At each end of a ball guide, the balls must leave the loaded row, turn round and go back through the block. This piece makes them turn. Heights are from the ball line, widths from the middle plane.

- 5 mm balls arrive at ±20 mm and return through 5.4 mm holes at ±12 mm.
- The inside of each turn is a separate half-round guide, 5 mm in diameter and 9 mm long, pressed in at ±16 mm.
- The loaded balls run in a groove of 2.5 mm radius in a moving table; they must be lifted out of it.
- Block end face: M3 threads at 3 up, ±7 across; 3 mm holes, 3 mm deep, at 3 down, ±7 across.
- Room: 7 mm up and down, ±21 mm across apart from the grooves, 8.4 mm along the stroke.
- A scraper is clamped on the outer face.
- Greased, with some paper dust; 3,000 a year.

Curved ball pockets are awkward to machine but simple to mould, and acetal slides well against steel balls. The cover is 40 × 12.6 × 8 mm with 1 degree of draft.

Each pocket is the outer half of a 5.4 mm passage on a 4 mm turn radius, so a ball has 0.4 mm of play. It leaves 1.3 mm of wall at the back. The half-round seats are 0.06 mm smaller than the return guides, which therefore stay in during assembly. At each side a rounded tongue reaches into the table's groove and scoops the balls out.

Two tapered pegs, 2 mm long, line the pockets up with the raceways, so the 3.2 mm screw holes only have to clamp. A hollow in the middle and slots beside the turns keep thick sections from sinking as they cool.

The part in CadQuery (millimetres):

```python
"""Guide cover."""

import math
import cadquery as cq

SLIP = 0.1  # the pegs are this much under their holes at the root, and twice as much at the tip
RACE_Z = 20
TURN_R = 4
WAY_D = 5.4
TURN_Z = RACE_Z - TURN_R
END_COVER_T, END_COVER_H, END_COVER_W, END_COVER_WALL = 8, 12.6, 40, 1.6
CORING_PITCH, CORING_L, CORING_W, CORING_DEPTH = (8.4, 29.6), 7.6, 1.6, 4.2
SCOOP_R = 2.2  # the tongue that lifts the balls out of the table's groove
RETURN_GUIDE_R, RETURN_GUIDE_L, RETURN_GUIDE_GRIP = 2.5, 9, 0.06  # its seat in the cover is so much shorter and narrower
PEG_D, PEG_L = 3, 2  # two pegs line a cover's turns up with the block's raceways
COVER_SCREW_HOLE = 3.2
DRAFT = 1
SIDES = (1, -1)
COVER_SCREWS = [(3, s * 7) for s in SIDES]
COVER_PEGS = [(-y, z) for y, z in COVER_SCREWS]


def turn_pockets():
    """What a guide cover leaves free: the outside of both ball turns, and the seats of the return guides."""
    rise = WAY_D / 2 + TURN_R * math.tan(math.radians(2 * DRAFT))
    seat = (
        cq.Workplane("XZ")
        .circle(RETURN_GUIDE_R - RETURN_GUIDE_GRIP / 2)
        .extrude((RETURN_GUIDE_L - RETURN_GUIDE_GRIP) / 2, both=True)
    )
    pocket = (
        cq.Workplane("XY")
        .moveTo(TURN_R, WAY_D / 2)
        .lineTo(0, rise)
        .lineTo(0, -rise)
        .lineTo(TURN_R, -WAY_D / 2)
        .threePointArc((TURN_R + WAY_D / 2, 0), (TURN_R, WAY_D / 2))
        .close()
        .revolve(360, (0, 0, 0), (0, 1, 0))
        .union(seat)
        .rotate((0, 0, 0), (0, 1, 0), 180)
    )
    return [pocket.translate((0, 0, s * TURN_Z)) for s in SIDES]


def guide_cover_outside():
    """A guide cover from outside: a drafted block with a scoop at each side, cored beside the turns and behind the pegs."""
    outside = (
        cq.Workplane("YZ")
        .placeSketch(cq.Sketch().rect(END_COVER_H, END_COVER_W).vertices().fillet(1))
        .extrude(END_COVER_T, taper=DRAFT)
    )
    for s in SIDES:
        scoop = (
            cq.Workplane(cq.Plane(origin=(0, 0, s * RACE_Z), xDir=(0, 0, -s), normal=(1, 0, 0)))
            .circle(SCOOP_R + END_COVER_T * math.tan(math.radians(DRAFT)))
            .extrude(END_COVER_T, taper=DRAFT)
        )
        outside = outside.union(scoop)
    coring = (
        cq.Workplane("ZY", origin=(END_COVER_T, 0, 0))
        .rarray(CORING_PITCH[1], CORING_PITCH[0], 2, 2)
        .slot2D(CORING_L, CORING_W)
        .extrude(CORING_DEPTH, taper=DRAFT)
    )
    outside = outside.cut(coring)
    for y, z in COVER_PEGS:
        outside = outside.cut(
            cq.Workplane(
                obj=cq.Solid.makeCone(
                    PEG_D / 2,
                    PEG_D / 2 + 0.1,
                    END_COVER_T - END_COVER_WALL,
                    cq.Vector(END_COVER_WALL, y, z),
                    cq.Vector(1, 0, 0),
                )
            )
        )
    return outside


screw_z = COVER_SCREWS[0][1]
boss = COVER_SCREW_HOLE / 2 + END_COVER_WALL
inner = END_COVER_H / 2 - END_COVER_WALL

cover = guide_cover_outside()
for pocket in turn_pockets():
    cover = cover.cut(pocket)
cover = cover.cut(
    cq.Workplane("YZ")
    .placeSketch(cq.Sketch().rect(2 * inner, 2 * (screw_z - boss)).vertices().fillet(0.8))
    .extrude(END_COVER_T - END_COVER_WALL, taper=DRAFT)
)
for y, z in COVER_SCREWS:
    cover = cover.cut(
        cq.Workplane(
            obj=cq.Solid.makeCone(
                COVER_SCREW_HOLE / 2 + 0.1,
                COVER_SCREW_HOLE / 2,
                END_COVER_T,
                cq.Vector(0, y, z),
                cq.Vector(1, 0, 0),
            )
        )
    )
for y, z in COVER_PEGS:
    cover = cover.union(
        cq.Workplane(
            obj=cq.Solid.makeCone(
                (PEG_D - SLIP) / 2,
                PEG_D / 2 - SLIP,
                PEG_L,
                cq.Vector(0, y, z),
                cq.Vector(-1, 0, 0),
            )
        )
    )

result = cover
```
